Each of the two free-running main wheels of an underwater floor cleaner needs a tread that grips wet tile, because the turning of one of them tells the controller that the robot still moves. The hub's rim is 22 mm wide, 63 mm across in the middle and 62.6 mm at its edges, with a ridge 3 mm wide and 1 mm high round its middle. The axle lies 35 mm above the floor, and the wheel well leaves a space 76 mm across and 28 mm wide about the wheel. One wheel may take 150 N when the robot is set down. The water is chlorinated, the moulder has no two-component press, and 60,000 are needed a year.

Axle height fixes the outside at 70 mm, which leaves 3.5 mm of tread on the rim and 3 mm of air in the well.

TPE grips wet tile and runs on an ordinary injection press. Without a two-component press, the finished hub is laid into a second mould and the tyre is moulded over it. The mould closes on the hub's rim, so the tyre is exactly as wide as the rim. It flows round the ridge, which then keeps it from walking off sideways.

The tread is crowned by 0.2 mm and its edges are bevelled. From each side 24 notches, 3 mm wide and about 1.3 mm deep, run in to 2 mm from the middle. They give edges that bite and let water escape. A 4 mm band stays whole, so the wheel rolls without bumps. About 2 mm of material remains under each notch. The notches narrow inward, so both mould halves draw straight off.

The model, in CadQuery:

```python
"""Tyre. The z axis is the axle's; z = 0 is the middle of the tyre's width."""

import math
import cadquery as cq

SIDES = (-1, 1)  # the tyre's two side faces, toward -z and +z
WHEEL_D = 70
WHEEL_W = 22
TYRE_T = 3.5
TREAD_NOTCHES = 24


def lean(height, degrees=1.0):
    """How far a drafted face moves over that height."""
    return abs(height) * math.tan(math.radians(degrees))


def slab(w, l, z0, z1, draft=1.0):
    """A block, w x l at z0, that narrows toward z1."""
    less = lean(z1 - z0, draft)
    return (
        cq.Workplane("XY", origin=(0, 0, z0))
        .rect(w, l)
        .workplane(offset=z1 - z0)
        .rect(w - 2 * less, l - 2 * less)
        .loft(ruled=True)
    )


r, tread, half, d = WHEEL_D / 2 - TYRE_T, WHEEL_D / 2, WHEEL_W / 2, lean(WHEEL_W / 2)
tyre = (
    cq.Workplane("XZ")
    .polyline([
        (r - d, -half), (tread - 1.2, -half), (tread - 0.2, 1.2 - half), (tread, 0),
        (tread - 0.2, half - 1.2), (tread - 1.2, half), (r - d, half),
        (r, 1.5), (r + 1, 1.5), (r + 1, -1.5), (r, -1.5),
    ])
    .close()
    .revolve(360, (0, 0, 0), (0, 1, 0))
)
for k in SIDES:
    notch = slab(3, 3, k * (half + 0.5), k * 2).val()
    notches = (
        cq.Workplane("XY")
        .polarArray(tread, 0, 360, TREAD_NOTCHES)
        .eachpoint(lambda loc: notch.moved(loc))
    )
    tyre = tyre.cut(notches)

result = tyre
```
